This part holds one joint's worm drive in a prosthetic hand. Datum: joint axis; x back toward the motor, z up.

- Joint pin 3 mm, pressed in. Hub on it 6.4 mm long; wheel radius 8.2 mm.
- Two plates on the hub, 6.3 mm over both, turn with it and reach out at the front. At the ends of travel their lugs stop on this part: under the front post at z 7.2, and on the slope under the rear, from (7, −2.6) to (8.5, −1.4).
- Worm line at z 11.1: worm 8.4 mm across, 8 long, centred at x 0, put in from above. A guide at each end: 5 mm seat, flange 6 × 0.8 mm.
- Gearmotor: 12 mm across, face at x 11.5; nose M6 × 0.5, 2.6 long, with a 7 × 0.6 mm pilot.
- Link pins, 3.6 mm, in both flanks at (−3.9, 3.9); links run outside, 10.1 mm apart.
- Angle sensor 4.8 × 4.8 × 1.2 mm on one flank at (4, 3.3).
- Deck under the rear, from x 10 back, at z −1: M2.5 screws from below at x 14.5 and 20. One unit in five is also pinned, 2.5 mm, at x 17.25, 2.6 mm off centre.
- Joint torque up to 4 N m; wheel pitch radius 7.5 mm.
- Light; 1,000 a year.

Wheel, worm and motor must stay in line under 4 / 0.0075 = 533 N of thrust, so one block carries all their seats. It is milled from 7075 bar in four set-ups.

The block is 10 mm wide, as the links require. A 6.5 mm slot takes the hub with 0.1 mm of play and leaves cheeks of 1.75 mm for the pins. A notch open at the top lets the worm drop in between the guides.

The front guide's post is the weak place, because the slot runs under it. There 3.5 mm of width and 3.8 mm of depth remain. With the thrust 3.9 mm above, that is about 240 MPa, roughly half the alloy's yield. A buttress in front provides 1.2 mm of that depth.

Behind, a pilot bore centres the motor. The foot is 4.4 mm thick for the two screw threads. The sensor sits 0.9 mm deep in the flank. Inside corners of the outline have a 1.6 mm radius for a 3 mm cutter.

CAD program (OpenSCAD, mm):

```openscad
// Worm housing.

$fn = 96;

EPS = 0.01;
DOWEL_FIT = 0.02;  // an m6 dowel's hole is reamed so much under size
PLAY = 0.05;  // running clearance, mostly added to the bore
CORNER = 1.6;  // inside corners that a 3 mm cutter leaves
MODULE = 0.6;
TEETH = 25;
WORM_PITCH_D = 7.2;
WORM_L = 8;
WHEEL_R = MODULE * TEETH / 2;
CENTRES = WHEEL_R + WORM_PITCH_D / 2;
HUB_L = 6.4;
DOWEL_D = 2.5;
AXLE_D = 3;
DOWEL_HOLE = DOWEL_D - DOWEL_FIT;
AXLE_HOLE = AXLE_D - DOWEL_FIT;
GUIDE_D = 5;
GUIDE_FLANGE_T = 0.8;
SENSOR_AT = [4, 3.3];
SENSOR_W = 4.8;
SENSOR_SUNK = 0.9;
NOSE_D = 6;
NOSE_PITCH = 0.5;
NOSE_PILOT_D = 7;
NOSE_PILOT_L = 0.6;
HOUSING_W = 10;
SLOT_W = HUB_L + 2 * PLAY;
SLOT_END = 8.8;
SLOT_ROOF = 7.2;
SLOT_CORNER = 2.1;
NOTCH_HALF = WORM_L / 2 + GUIDE_FLANGE_T + 0.08;
NOTCH_FLOOR = 6.6;
HOUSING_FRONT = -7.5;
HOUSING_BACK = 11.5;
NOSE_TOP = 14.6;
HOUSING_TOP = 15.6;
CHEEK_BOTTOM = -5;
BUTTRESS = [[-8.7, 8], [-8.7, 3]];  // backs the front guide's post against the worm's thrust
FOOT_END = 23;
FOOT_BOTTOM = -1;
FOOT_TOP = 3.4;
FOOT_SCREWS = [14.5, 20];
FOOT_DOWEL = [(FOOT_SCREWS[0] + FOOT_SCREWS[1]) / 2, -2.6];  // for the one unit in five that is pinned: it is lined up on the deck, and the two are then reamed together
NOSE_TAP_L = 3.9;
NOSE_DRILL_L = 4.7;
SCREW_D = 2.5;
ANCHOR_R = 5.5;
ANCHOR_ANGLE = 45;
ANCHOR = [-ANCHOR_R * cos(ANCHOR_ANGLE), ANCHOR_R * sin(ANCHOR_ANGLE)];
ANCHOR_SHANK_D = 3.6;
GLUE_GAP = 0.05;
DECK_FRONT = 10;

// Rounds the hollow corners of a milled outline to the cutter, and breaks the others.
module round_corners(inside, outside) {
    offset(r = outside) offset(delta = -outside)
        offset(r = -inside) offset(delta = inside)
            children();
}

module rounded_rectangle(size, r) {
    offset(r = r)
        square([size[0] - 2 * r, size[1] - 2 * r], center = true);
}

HOUSING_CHIN = [[HOUSING_FRONT, 0], [-3, CHEEK_BOTTOM], [4, CHEEK_BOTTOM]];
CROSS_HOLES = [[0, 0, AXLE_HOLE], [ANCHOR[0], ANCHOR[1], ANCHOR_SHANK_D]];
LINE_END = BUTTRESS[0][0];

// The wheel's slot, seen from below; it is open toward the front.
module slot_outline() {
    translate([SLOT_END - 11, 0])
        rounded_rectangle([22, SLOT_W], SLOT_CORNER);
}

module sensor_outline(by = 0) {
    translate(SENSOR_AT)
        rounded_rectangle([SENSOR_W + 2 * by, SENSOR_W + 2 * by], CORNER + by);
}

// The wheel's slot, the seats of guides, motor nose and joint sensor, and the holes of axle and anchor pins.
module drive_cuts() {
    back = HOUSING_BACK;
    nose = NOSE_D / 2;

    // slot
    translate([0, 0, CHEEK_BOTTOM - 1])
        linear_extrude(SLOT_ROOF - CHEEK_BOTTOM + 1)
            slot_outline();

    // line
    translate([0, 0, CENTRES])
        rotate([0, 90, 0])
            rotate_extrude()
                polygon([
                    [0, LINE_END - 1],
                    [GUIDE_D / 2, LINE_END - 1],
                    [GUIDE_D / 2, back - NOSE_DRILL_L],
                    [nose - NOSE_PITCH / 2, back - NOSE_DRILL_L],
                    [nose - NOSE_PITCH / 2, back - NOSE_TAP_L],
                    [nose, back - NOSE_TAP_L],
                    [nose, back - NOSE_PILOT_L - 0.1],
                    [NOSE_PILOT_D / 2, back - NOSE_PILOT_L - 0.1],
                    [NOSE_PILOT_D / 2, back + 0.1],
                    [0, back + 0.1]
                ]);

    // cross
    for (hole = CROSS_HOLES)
        translate([hole[0], 0, hole[1]])
            rotate([90, 0, 0])
                cylinder(d = hole[2], h = HOUSING_W + 2, center = true);

    // seat
    translate([0, -(HOUSING_W / 2 - SENSOR_SUNK), 0])
        rotate([90, 0, 0])
            linear_extrude(1)
                sensor_outline(GLUE_GAP);
}

module housing_outline() {
    round_corners(CORNER, 0.6)
        polygon(concat(
            HOUSING_CHIN,
            [
                [DECK_FRONT - 1, FOOT_BOTTOM],
                [FOOT_END, FOOT_BOTTOM],
                [FOOT_END, FOOT_TOP],
                [HOUSING_BACK, FOOT_TOP],
                [HOUSING_BACK, HOUSING_TOP],
                [NOTCH_HALF, HOUSING_TOP],
                [NOTCH_HALF, NOTCH_FLOOR],
                [-NOTCH_HALF, NOTCH_FLOOR],
                [-NOTCH_HALF, NOSE_TOP],
                [HOUSING_FRONT, NOSE_TOP]
            ],
            BUTTRESS
        ));
}

module foot_hole(at, d) {
    translate([at[0], at[1], FOOT_BOTTOM - EPS])
        cylinder(d = d, h = FOOT_TOP - FOOT_BOTTOM + 2 * EPS);
}

module housing() {
    difference() {
        rotate([90, 0, 0])
            linear_extrude(HOUSING_W, center = true)
                housing_outline();
        drive_cuts();
        for (x = FOOT_SCREWS)
            foot_hole([x, 0], SCREW_D);
        foot_hole(FOOT_DOWEL, DOWEL_HOLE);
    }
}

housing();
```
